- **Job:** carries the spinning bell and propeller of a drone's lift motor in two bearings. The propeller is screwed to the bell, so the shaft passes no drive torque.
- **Datum:** underside of the lower bearing, z up.
- **Bearings:** 6003, 17 mm bore, at z 0 to 10 and 28 to 38, with a spacer between them.
- **Bell:** aluminium, pressed on from z 38 to 58, bore 16.96 mm.
- **Propeller hub:** lies on the bell's top at z 58, and is to be centred by the shaft in its 24.0 mm bore, 12 mm deep.
- **Below:** an M8 screw with a 2 mm washer pulls the lower inner ring against the stack.
- **Load:** 560 N of lift. In forward flight the lift may act 80 mm off the axis, which bends the shaft by 45 N m once a turn, at up to 2,600 rpm.
- **Environment:** wet, spray chemicals.
- **Number:** 80,000 a year.

The lift pulls the bell upward, so the shaft gets a head on top of it, 23.9 mm across and 3 mm thick. The same head centres the propeller hub. From there the pull runs down the shaft into the M8 screw and its washer, and so into the lower bearing.

The journal is 17 mm all the way up to a groove under the head, and ground, for the bearings and for the press fit of 0.04 mm in the bell. At the upper bearing, 45 N m over 482 mm³ gives 93 MPa. That section is solid: the M8 thread is only 16 mm deep, and its drilled core ends below the upper bearing.

The lower end stops 0.5 mm inside the bearing, so the washer presses on the ring and not on the shaft.

It is turned from bar in one clamping, head included, then parted off. 303 stainless cuts freely and resists the wet.

The relief groove right under the head is 2 mm wide and 0.3 mm deep. Without it, the journal would meet the head in an inside corner. A grinding wheel can't reach into that, and the radius that it leaves would hold the head off the bell, whose bore has a sharp edge, by nearly as much. The groove's own corners have a radius of 0.2 mm, which ends 0.08 mm inside the bell's bore, so the head lies flat. The groove takes 2 of the bell's 20 mm of press fit, at the end where the shaft bends least.

The model, in build123d:

```python
"""Motor shaft. Heights count from the axis of the arm's tube: the brief's z = 0 is at MOUNT_TOP, 58 here."""

import math
from typing import NamedTuple
from build123d import *

MOUNT_TOP = 58
SHAFT_D = 17
BELL_TOP = 116
PITCH = {3: 0.5, 4: 0.7, 5: 0.8, 6: 1, 8: 1.25, 10: 1.5}
ADD = Mode.ADD
CUT = Mode.SUBTRACT
XY = Plane.XY
XZ = Plane.XZ


def rounded_path(points, r, closed):
    """Lines through (x, y) or (x, y, corner radius), with arcs of radius r at the other corners."""
    corners, ends, edges = [Vector(p[0], p[1]) for p in points], [], []
    for k, b in enumerate(corners):
        u, v = (corners[k - 1] - b).normalized(), (corners[(k + 1) % len(corners)] - b).normalized()
        radius, half = points[k][2] if len(points[k]) > 2 else r, math.acos(max(-1, min(1, u.dot(v)))) / 2
        if radius and half < 1.56 and (closed or 0 < k < len(corners) - 1):
            ends.append((b + u * radius / math.tan(half), b + (u + v).normalized() * (radius / math.sin(half) - radius), b + v * radius / math.tan(half)))
        else:
            ends.append((b,))
    for k, end in enumerate(ends):
        if len(end) > 1:
            edges.append(Edge.make_three_point_arc(*end))
        following = ends[(k + 1) % len(ends)][0]
        if (closed or k < len(ends) - 1) and (following - end[-1]).length > 1e-6:
            edges.append(Edge.make_line(end[-1], following))
    return Wire(edges)


def outline(points, r=0):
    face = Face(rounded_path(points, r, True))
    return face if face.normal_at().Z > 0 else -face


def turned(points, on=XY, r=0, mode=ADD):
    """Revolves (radius, height) about the plane's normal."""
    return revolve(on.location * XZ.location * outline(points, r), Axis(on.origin, on.z_dir), mode=mode)


class Bore(NamedTuple):
    """A machined hole: drilled, reamed or tapped to this depth."""

    at: Vector
    along: Vector
    d: float
    depth: float
    kind: str = "drill"

    @property
    def drill(self):
        return {"tap": round(self.d - PITCH.get(self.d, 0) + 0.01, 1), "ream": round(self.d - 0.2, 1)}.get(self.kind, self.d)

    @property
    def drilled_depth(self):
        return self.depth + {"tap": 2.5 * PITCH.get(self.d, 0), "ream": 1}.get(self.kind, 0)


def bores(spots, start, end, d, kind="drill", on=XY):
    return [Bore(on.from_local_coords((x, y, start)), on.z_dir * math.copysign(1, end - start), d, abs(end - start), kind) for x, y in spots]


def drill(holes):
    """Cuts machined holes, each with its drill's point."""
    tools = []
    for hole in holes:
        r, core, deep = hole.d / 2, hole.drill / 2, hole.drilled_depth
        end = [(core, hole.depth), (core, deep), (0, deep + 0.6 * core)] if deep > hole.depth else [(0, deep + 0.6 * core)]
        side = XZ.location * outline([(0, 0), (r, 0), (r, hole.depth), *end])
        tools.append(Solid.revolve(side, 360, Axis.Z).moved(Plane(hole.at, z_dir=hole.along).location))
    add(tools, mode=CUT)


SHAFT_HEAD, SHAFT_END = (23.9, 3), MOUNT_TOP + 0.5
RELIEF = (2, 0.3, 0.2)  # the groove under the head, where the grinding wheel runs out: width, depth, corner radius


def shaft_holes():
    return bores([(0, 0)], SHAFT_END, SHAFT_END + 16, 8, "tap")


r, (head, thick), (wide, deep, corner) = SHAFT_D / 2, SHAFT_HEAD, RELIEF
with BuildPart() as shaft:
    turned([(0, SHAFT_END), (r - 0.5, SHAFT_END), (r, SHAFT_END + 0.5), (r, BELL_TOP - wide), (r - deep, BELL_TOP - wide, corner), (r - deep, BELL_TOP, corner), (head / 2, BELL_TOP), (head / 2, BELL_TOP + thick), (0, BELL_TOP + thick)])
    drill(shaft_holes())

result = shaft.part
```
